A small motor's stator is built from twelve separate teeth, each a 25 mm pack of 50 sheets that lock together in the press. This is the pack's last sheet; its outline serves all 50.
- The sheet below has two round pegs, 1.2 mm across and 0.25 high, on the tooth's centre line at 18.5 and 22.8 mm from the motor's axis. The next pack must not lock on.
- Twelve teeth close into a ring 56 mm outside, held by a shrunk sleeve, and must locate each other.
- The rotor is 32.2 mm across and needs at least 0.35 mm of gap.
- Each tooth carries 0.16 mWb; keep the pack's average below 1.5 T.
- A 1.35 mm insulator peg enters at 25.3 mm from the axis.
- 1.2 million a year.

The lock holes make this sheet different: they go right through. The pegs below press into them, nothing stands out on top, and the next pack comes away free.

M400-50A, 0.5 mm thick, is stamped in a progressive die. The tooth is 4.6 mm wide: 0.16 mWb over 4.6 × 25 mm is 1.4 T. Beside this sheet's own lock holes it nears 1.9 T, but that is one sheet in fifty. The yoke is 3.8 mm deep behind the tooth. Half the flux passes the 2.3 mm left beside the 1.5 mm peg hole, again at 1.4 T.

The bore of 33 mm leaves 0.4 mm to the rotor. A 7 mm shoe gathers the flux and leaves a slot mouth of 1.6 mm.

One side of the yoke has a round rib of 0.67 mm radius and the other a groove of 0.70 mm. Neighbours find their place by these, and the sleeve draws the joints shut.

The part in build123d (millimetres):

```python
"""Stator end sheet."""

import math
from build123d import *

def tan(degrees):
    return math.tan(math.radians(degrees))


def polar(radius, degrees):
    return radius * math.cos(math.radians(degrees)), radius * math.sin(math.radians(degrees))


TEETH = 12
SHEET_T = 0.5
HALF_PITCH = 180 / TEETH
CORE_D, BORE_D, YOKE_Y, TOOTH_W, SHOE_W, SHOE_Y, NECK_Y = 56, 33, 24.2, 4.6, 7, 16.9, 17.6
JOINT_CIRCLE = 53
JOINT_R = 0.7
PEG_Y = 25.3
PEG_D = 1.5
JOINT_PLAY = 0.03
LOCK_D, LOCK_H, TOOTH_LOCKS = 1.2, 0.25, ((0, 18.5), (0, 22.8))
LINER_T = 0.25
LINER_R = 0.25
ON_FLOOR = Align.CENTER, Align.CENTER, Align.MIN


def tooth_outline():
    """Yoke, tooth and shoe of one segment."""
    foot, edge = BORE_D / 2 - 1, CORE_D / 2 + 1
    with BuildSketch() as outline:
        with BuildLine():
            Polyline((0, foot), (SHOE_W / 2, foot), (SHOE_W / 2, SHOE_Y), (TOOTH_W / 2, NECK_Y), (TOOTH_W / 2, YOKE_Y),
                     (YOKE_Y * tan(HALF_PITCH), YOKE_Y), (edge * tan(HALF_PITCH), edge), (0, edge))
            mirror(about=Plane.YZ)
        make_face()
        Circle(CORE_D / 2, mode=Mode.INTERSECT)
        Circle(BORE_D / 2, mode=Mode.SUBTRACT)
        fillet([v for v in outline.vertices() if math.isclose(abs(v.X), TOOTH_W / 2)], LINER_R + LINER_T)
    return outline.sketch


def segment_outline():
    with BuildSketch() as outline:
        add(tooth_outline())
        with Locations(polar(JOINT_CIRCLE / 2, 90 + HALF_PITCH)):
            Circle(JOINT_R - JOINT_PLAY)  # rib
        with Locations(polar(JOINT_CIRCLE / 2, 90 - HALF_PITCH)):
            Circle(JOINT_R, mode=Mode.SUBTRACT)  # groove for the neighbour's rib
        with Locations((0, PEG_Y)):
            Circle(PEG_D / 2, mode=Mode.SUBTRACT)
    return outline.sketch


outline = segment_outline()
locks = TOOTH_LOCKS
last = True

with BuildPart() as sheet:
    extrude(outline, amount=SHEET_T)
    with Locations(*locks):
        Cylinder(LOCK_D / 2, SHEET_T if last else LOCK_H, align=ON_FLOOR, mode=Mode.SUBTRACT)
        if not last:
            with Locations((0, 0, SHEET_T)):
                Cylinder(LOCK_D / 2, LOCK_H, align=ON_FLOOR)

result = sheet.part
```
